- Takes the push and pull of a ball screw, 120 N at peak either way, in the sliding arm of a welding robot.
- Datum: screw axis y = 0, z = 0; screw's shoulder x = 0, its journal running towards positive x.
- Journal: 6 mm, in two 686 bearings (13 mm outside, 5 mm wide), clamped by a lock nut with a 1.5 mm spacer between the inner rings.
- Arm's top plate: underside at z = 18, M3 screws at x = 5.75, y = ±11.
- Folded housing round it: 32.6 mm wide inside, floor at z = -16.5, M3 screw at x = 5.75, y = 0; a 3 mm motor lead runs along one bottom corner.
- A rubber buffer faces the ball nut at y = -11, z = 0; its push-in stem is 3.4 mm thick, 3 mm at the tip, and 4 mm long.
- Needed: 100 a year.

Both bearings sit in one block, so the screw is held in each direction at a single place. Each is let into its own face, 5 mm deep, and a rib of 1.5 mm stays between them, equal to the spacer. That makes the block 11.5 mm thick. The rib takes the thrust of either bearing, and an 11 mm hole through it clears the inner rings.

The two seats must share an axis although they are bored from opposite faces, so the second set-up is indicated on the through bore.

The block hangs from the top plate on two M3 screws and is 30 mm wide there. Its lower end narrows to a 14 mm foot, which meets the housing's floor and leaves the corner free for the lead. A 3.1 mm hole takes the buffer's stem. 6061 plate is ample for 120 N.

The model, in CadQuery:

```python
"""Thrust bearer. Drawn in the robot's frame: the brief's datum lies at x = 181, y = 0, z = -179, with the axes the same way."""

import cadquery as cq

SHEET = 1.52
THRUST_T = 11.5  # a pair of 686 bearings and the rib between them
SLIDE_Z = -155
SLIDE_T = 6
SLIDE_UNDER = SLIDE_Z - SLIDE_T
SLIDE_AXIS_Z = -179
SLIDE_SHOULDER_X = 181
BEARER_W, BEARER_WAIST, BEARER_FOOT, BEARER_SIDE = 30, -188, 14, 11
TROUGH_Z = -197
PITCH = {3: 0.5}
BEARINGS = {"686": (6, 13, 5, 8.2)}  # bore, outside, width, inner ring
BEARING_W = 5
BEARING_SEATS = {size: outside - 0.01 for size, (_, outside, _, _) in BEARINGS.items()}  # N7: the outer rings are pressed in
BUFFER_STEM = 3
LEAD_IN = 0.3
UP = (0, 0, 1)
DOWN = (0, 0, -1)
SIDES = (1, -1)


def threads(body, origin, way, points, m, depth):
    """Blind tapped holes: the drill goes two pitches past the thread."""
    return (
        body.copyWorkplane(cq.Workplane(cq.Plane(origin, (1, 0, 0), way)))
        .pushPoints(points)
        .hole(m, depth)
        .pushPoints(points)
        .hole(m - PITCH[m], depth + 2 * PITCH[m])
    )


def thrust_seats():
    """Seats for the two bearings behind a ball screw's shoulder."""
    seat, bore = BEARING_SEATS["686"] / 2, 11 / 2
    return (
        cq.Workplane("XY", origin=(SLIDE_SHOULDER_X, 0, SLIDE_AXIS_Z))
        .polyline([
            (0, 0),
            (0, seat + LEAD_IN),
            (LEAD_IN, seat),
            (BEARING_W, seat),
            (BEARING_W, bore),
            (THRUST_T - BEARING_W, bore),
            (THRUST_T - BEARING_W, seat),
            (THRUST_T - LEAD_IN, seat),
            (THRUST_T, seat + LEAD_IN),
            (THRUST_T, 0),
        ])
        .close()
        .revolve(360, (0, 0, 0), (1, 0, 0))
    )


# The bearers of the slide's screw; cables pass beside the foot.
half, foot, floor = BEARER_W / 2, BEARER_FOOT / 2, TROUGH_Z + SHEET
bearer = (
    cq.Workplane("YZ", origin=(SLIDE_SHOULDER_X, 0, 0))
    .polyline([
        (half, SLIDE_UNDER),
        (-half, SLIDE_UNDER),
        (-half, BEARER_WAIST + 3),
        (-foot, floor),
        (foot, floor),
        (half, BEARER_WAIST + 3),
    ])
    .close()
    .extrude(THRUST_T)
    .edges("|X")
    .edges(">>Z[1]")
    .fillet(1)
    .cut(thrust_seats())
)

middle = SLIDE_SHOULDER_X + THRUST_T / 2
bearer = threads(
    bearer, (middle, 0, SLIDE_UNDER), UP, [(0, side * BEARER_SIDE) for side in SIDES],
    3, 12 + 2 * PITCH[3] - (SLIDE_T + 1),
)
bearer = threads(bearer, (middle, 0, floor), DOWN, [(0, 0)], 3, 6 + 2 * PITCH[3] - SHEET)

buffer_hole = (
    cq.Workplane("YZ", origin=(SLIDE_SHOULDER_X, -BEARER_SIDE, SLIDE_AXIS_Z))
    .circle((BUFFER_STEM + 0.1) / 2)
    .extrude(5)
)

result = bearer.cut(buffer_hole)
```
